Needed: 5,000 sun gears a year for a wheel motor. The gear bolts to a turning bell and drives three planets at 675 rpm, with 6.7 N m at the peak. Measure from the bell's face, positive away from the bell.

The bell has a 23.99 mm centring bore, free for 2 mm behind the face, and three M3 threads at radius 15.5. A standing axle, 14.99 across, runs through the middle. It carries two circlips, 17.9 across: one from 0.8 to 2 behind the face, one starting 18.8 in front of it.

The planets are nylon with 42 teeth, module 0.9 and 20° pressure angle. Their centres lie at radius 29.7 and their faces run from 4 to 18. The ratio needs 24 teeth here. Planet teeth are 0.1 thicker than standard and may swell by 0.09 a side. The planets are slid into mesh from the free end. The gears run in grease.

The teeth end directly at the mounting flange, which leaves a hob no room to run out. Pressing the gear from steel powder forms teeth and flange together. The teeth are then induction hardened.

The flange is 40 across and 3 thick. Planets pass 1 mm in front of it and cover the screw circle, so the three screws are countersunk. A spigot of 23.96, 1.8 high, centres the gear in the bell. It is hollow to 20.5 and clears the circlip.

The toothed part is 14 long and ends at 17, before the second circlip. Each mesh carries 6.67 / 0.0108 / 3 = 206 N. The bore is 15.5, clear of the axle, with 1.9 mm of steel under the tooth gaps.

The teeth are 0.26 thinner than standard, for the thicker nylon and for backlash. Each gap ends in two 0.5 mm fillets with a land between them, where a swollen planet's tip runs clear. The free tooth ends are chamfered to find the mesh.

The model, in build123d:

```python
"""Sun gear, about z. The bell's face lies at z = -3 and the teeth point toward -z, so a place 17 in front of the face is z = -20."""

import math
from build123d import *

EDGE = 0.3
ROTOR_BEARING = (15, 24, 5, 17.9)  # 6802
ROTOR_SEAT_PRESS = 0.005
ROTOR_SEAT_R = ROTOR_BEARING[1] / 2 - ROTOR_SEAT_PRESS
ROTOR_BEARING_Z = -1
BELL_Z = -3
BELL_LIP_R = 10.25
SUN_SCREWS = 3
SUN_SCREW_R = 15.5
SUN_SCREW_HEAD_D = 6.72
SUN_HOLE_D = 3.4
MODULE, PRESSURE_ANGLE = 0.9, 20
SUN_TEETH = 24
BACKLASH, NYLON_EXTRA = 0.16, 0.1  # the nylon teeth are that much thicker, and the steel ones give it up with the backlash
STEEL_THINNING = BACKLASH + NYLON_EXTRA
SUN_ROOT_FILLET = 0.5  # two to a gap, with a land between them, so that the tips of a warm, damp planet run clear
TOOTH_LEAD, TOOTH_LEAD_H, PUNCH_LAND = 0.8, 1.5, 0.2  # the chamfer on tooth ends that slide into mesh: along and down the tooth
FACE_W = 14
SUN_BORE_R, SUN_FLANGE_R, SUN_FLANGE_T, SUN_SPIGOT_PLAY = 7.75, 20, 3, 0.015
SUN_FLANGE_Z = BELL_Z - SUN_FLANGE_T
SUN_END_Z = SUN_FLANGE_Z - FACE_W
SUN_SPIGOT_Z = ROTOR_BEARING_Z - 0.2  # short of the bearing, so that the flange seats


def polar(r, degrees):
    return r * math.cos(math.radians(degrees)), r * math.sin(math.radians(degrees))


def lean(height, degrees):
    """How far a drafted wall of that height leans."""
    return height * math.tan(math.radians(degrees))


def broken(corners):
    """An outline with its corners broken. A corner is (r, z), (r, z, "C", chamfer) or (r, z, "R", radius).
    Gives (point, via) pairs; via is the middle of the arc that ends at the point, or None."""
    path = []
    for k, (r, z, *cut) in enumerate(corners):
        at = Vector(r, z)
        if not cut or k in (0, len(corners) - 1):
            path.append((at, None))
            continue
        back, on = ((Vector(*corners[k + way][:2]) - at).normalized() for way in (-1, 1))
        half = math.radians(back.get_angle(on)) / 2
        kind, size = cut
        leg = size if kind == "C" else size / math.tan(half)
        via = at + (back + on).normalized() * (size / math.sin(half) - size) if kind == "R" else None
        path += [(at + back * leg, None), (at + on * leg, via)]
    return path


def half_section(corners):
    """The sketch from which a round piece is revolved about z."""
    path = broken(corners)
    with BuildSketch(Plane.XZ) as section:
        with BuildLine():
            for (start, _), (end, via) in zip(path, path[1:] + path[:1]):
                if via is not None:
                    ThreePointArc(start, via, end)
                elif (end - start).length > 1e-6:
                    Line(start, end)
        make_face()
    return section.sketch


def gear_outline(teeth, thinning, gaps=False, shift=0, root_fillet=0):
    """Involute teeth, the first on +x, their profile shifted that far outward. With gaps: the room inside a ring gear."""
    pitch, step = MODULE * teeth / 2, 360 / teeth
    base = pitch * math.cos(math.radians(PRESSURE_ANGLE))
    above, below = (1.25, 1) if gaps else (1, 1.25)
    tip, root = pitch + shift + above * MODULE, pitch + shift - below * MODULE
    foot = root if gaps else max(base, root + 0.2 * MODULE)
    radii = (foot, 0.6 * foot + 0.4 * tip, tip)

    def involute(r):
        angle = math.acos(base / r)
        return math.tan(angle) - angle

    thick = math.pi * MODULE / 2 + 2 * lean(shift, PRESSURE_ANGLE) + (thinning if gaps else -thinning)
    halves = [math.degrees(thick / 2 / pitch + involute(pitch) - involute(r)) for r in radii]
    rise = [polar(r, -half) for r, half in zip(radii, halves)]
    fall = [(x, -y) for x, y in rise[::-1]]
    with BuildSketch() as outline:
        with BuildLine(mode=Mode.PRIVATE) as tooth:
            ThreePointArc(*rise)
            ThreePointArc(rise[-1], (tip, 0), fall[0])
            ThreePointArc(*fall)
            if root_fillet:
                land = halves[0] + math.degrees(root_fillet / foot)
                RadiusArc(fall[-1], polar(root, land), root_fillet)
                ThreePointArc(polar(root, land), polar(root, step / 2), polar(root, step - land))
                RadiusArc(polar(root, step - land), polar(foot, step - halves[0]), root_fillet)
            else:
                ThreePointArc(fall[-1], polar(root, step / 2), polar(foot, step - halves[0]))
        make_face([edge.rotate(Axis.Z, k * step) for k in range(teeth) for edge in tooth.edges()])
    return outline.sketch


SUN_SPIGOT_R = ROTOR_SEAT_R - SUN_SPIGOT_PLAY


def tooth_lead(teeth, face, way):
    """The section that chamfers the tooth ends of an outer gear at that face; way points into the gear."""
    tip = MODULE * (teeth / 2 + 1)
    return half_section([(tip - TOOTH_LEAD_H, face), (tip - PUNCH_LAND, face + way * TOOTH_LEAD), (tip + 1, face + way * TOOTH_LEAD), (tip + 1, face)])


def sun_outline():
    return gear_outline(SUN_TEETH, STEEL_THINNING, root_fillet=SUN_ROOT_FILLET).rotate(Axis.Z, 180 / SUN_TEETH).moved(Pos(0, 0, SUN_END_Z))


teeth, lead = sun_outline(), tooth_lead(SUN_TEETH, SUN_END_Z, 1)
with BuildPart() as sun:
    revolve(half_section([(0, SUN_FLANGE_Z), (SUN_FLANGE_R, SUN_FLANGE_Z), (SUN_FLANGE_R, BELL_Z), (SUN_SPIGOT_R, BELL_Z),
                          (SUN_SPIGOT_R, SUN_SPIGOT_Z, "C", EDGE), (BELL_LIP_R, SUN_SPIGOT_Z), (BELL_LIP_R, BELL_Z), (0, BELL_Z)]), Axis.Z)
    extrude(teeth, SUN_FLANGE_Z - SUN_END_Z, dir=(0, 0, 1))
    revolve(lead, Axis.Z, mode=Mode.SUBTRACT)
    Hole(SUN_BORE_R)
    with Locations(Plane.XY.offset(SUN_FLANGE_Z).rotated((180, 0, 0))), PolarLocations(SUN_SCREW_R, SUN_SCREWS):
        CounterSinkHole(SUN_HOLE_D / 2, SUN_SCREW_HEAD_D / 2, SUN_FLANGE_T, 90)

result = sun.part
```
